- Rotor shaft of a servo motor. Positions run from the mounting flange's face, positive to the rear.
- Driven hub: 19 k6, from -40 to a shoulder at 0; parallel key 6 x 6 x 30; M6 centre thread.
- Front bearing: bore 20, from 6 to 20.
- Rotor core: bore 22, from 37 to 79, pressed on.
- Rear bearing: bore 15, from 100 to 111, held behind by a 1 mm circlip.
- Encoder: taper 1:10, from 10 mm at 117 to 9 mm at 127, with an M4 centre screw.
- Peak torque 10.8 Nm, reversing; belt pull 600 N at -20; up to 6,000 rpm.
- 20,000 a year.

The diameters rise from both ends to one 26 mm collar between 20 and 37. The front bearing stops on one side of it and the rotor core on the other, and every part slides on from its own end.

C45 is ample. At the front bearing, the belt bends the shaft with about 20 Nm, which makes 25 MPa. The key presses on its keyway with 1,140 N over 24 x 3 mm, or 16 MPa. The keyway has closed ends and is 5.97 mm wide, so it grips the key.

The shaft is turned from bar, then ground between centres. Reliefs 2 mm wide and 0.2 mm deep let the wheel run out at each ground shoulder. The core's seat is 22.04 mm, a press fit that holds far more than the peak torque.

The hub's shoulder is only 0.5 mm high, because 19 mm meets 20 mm there. Its edge is therefore broken by just 0.05 mm.

The model, in build123d:

```python
"""Shaft."""

from math import radians, tan
from build123d import *

TAP_DEPTH, DRILL_DEPTH = {3: 8, 4: 10, 6: 16}, {3: 10, 4: 13, 6: 21}  # of blind holes, by their thread
CORE_DRILL = {2.5: 2.05, 3: 2.5, 4: 3.3, 6: 5}
BREAK = 0.5
DRAFT = 0.8  # default angle of slope(); the calls here give their own
FRONT_BORE = 20
FRONT_W = 14
REAR_BORE = 15
REAR_W = 11
FRONT_Z, REAR_Z = 6, 100
SEAT_GRIP = 0.01
SHAFT_GROOVE, SHAFT_CLIP_T = 14.3, 1  # DIN 471 15
STACK_Z = 37
STACK = 42
CORE_BORE = 22
CORE_GRIP = 0.04
END_D, END_L, END_CHAMFER, SHOULDER_BREAK = 19, 40, 0.8, 0.05
CENTRE_D, CENTRE_BORE, CENTRE_STEP = 9.6, 6.4, 5
KEY_W = 6
KEY_L = 30
KEY_DEPTH = 3.5
KEY_Z = -18
KEYWAY_W = KEY_W - 0.03  # P9, which grips the key
COLLAR_D, NECK_D, RELIEF_W, RELIEF = 26, 20, 2, 0.2
TAPER_Z, TAPER_L, TAPER_D, TAPER_TIP, TAIL_CENTRE = 117, 10, 10, 9, 5.5  # encoder seat 1:10
TAIL_Z = TAPER_Z + TAPER_L
ON_FLOOR = (Align.CENTER, Align.CENTER, Align.MIN)


def slope(height, angle=DRAFT):
    return height * tan(radians(angle))


def turned(*profile):
    """A solid of revolution about Z from (diameter, z) points, closed along the axis."""
    points = [(d / 2, z) for d, z in profile]
    with BuildPart() as solid:
        with BuildSketch(Plane.XZ):
            Polygon((0, points[0][1]), *points, (0, points[-1][1]), align=None)
        revolve(axis=Axis.Z)
    return solid.part


def ring(outside, bore, height):
    with BuildPart() as solid:
        Cylinder(outside / 2, height, align=ON_FLOOR)
        Hole(bore / 2)
    return solid.part


def tapped(d):
    """A blind tapped hole from z = 0 downward."""
    core, thread, drilled = CORE_DRILL[d], TAP_DEPTH[d], DRILL_DEPTH[d]
    return turned((0.1, -drilled - 0.3 * core), (core, -drilled), (core, -thread), (d, -thread), (d, 0))


FRONT_STEPS = [(END_D + SEAT_GRIP, -END_L, 0), (FRONT_BORE + SEAT_GRIP, 0, FRONT_Z + FRONT_W)]
REAR_STEPS = [(REAR_BORE + SEAT_GRIP, TAPER_Z, REAR_Z), (NECK_D, REAR_Z, STACK_Z + STACK + 1),
              (CORE_BORE + CORE_GRIP, STACK_Z + STACK + 1, STACK_Z)]
JOURNALS = [*FRONT_STEPS, REAR_STEPS[0], REAR_STEPS[2]]
RELIEFS = [(d - 2 * RELIEF, end if start > end else end - RELIEF_W) for d, start, end in JOURNALS]  # for the wheel
TAPER = [(TAPER_TIP, TAIL_Z), (TAPER_D, TAPER_Z)]


def stepped(steps):
    """The (diameter, z) profile of such steps, each with its chamfer; the shoulder for the hub stays square."""
    profile = []
    for d, start, end in steps:
        edge = {-END_L: END_CHAMFER, 0: SHOULDER_BREAK}.get(start, BREAK)
        profile += [(d - 2 * edge, start), (d, start + (edge if end > start else -edge)), (d, end)]
    return profile


front, rear = stepped(FRONT_STEPS), TAPER + stepped(REAR_STEPS)
with BuildPart() as shaft:
    add(turned(*front, (COLLAR_D, FRONT_Z + FRONT_W), (COLLAR_D, STACK_Z), *reversed(rear)))
    for d, z in RELIEFS:
        with Locations((0, 0, z)):
            add(ring(COLLAR_D, d, RELIEF_W), mode=Mode.SUBTRACT)
    with Locations((0, 0, REAR_Z + REAR_W)):
        add(ring(NECK_D, SHAFT_GROOVE, SHAFT_CLIP_T + 0.1), mode=Mode.SUBTRACT)
    with Locations((0, 0, TAIL_Z)):
        add([tapped(4), turned((4, -slope(TAIL_CENTRE / 2 - 2, 60)), (TAIL_CENTRE, 0))], mode=Mode.SUBTRACT)
    with Locations(Plane((0, 0, -END_L), z_dir=(0, 0, -1))):
        add(tapped(6), mode=Mode.SUBTRACT)
        cone = slope((CENTRE_D - CENTRE_BORE) / 2, 60)
        add(turned((CENTRE_BORE, -CENTRE_STEP), (CENTRE_BORE, -cone), (CENTRE_D, 0)), mode=Mode.SUBTRACT)
    with BuildSketch(Plane.YZ.offset(END_D / 2 - KEY_DEPTH)):
        with Locations((0, KEY_Z)):
            SlotOverall(KEY_L, KEYWAY_W, rotation=90)
    extrude(amount=KEY_W, mode=Mode.SUBTRACT)

result = shaft.part
```
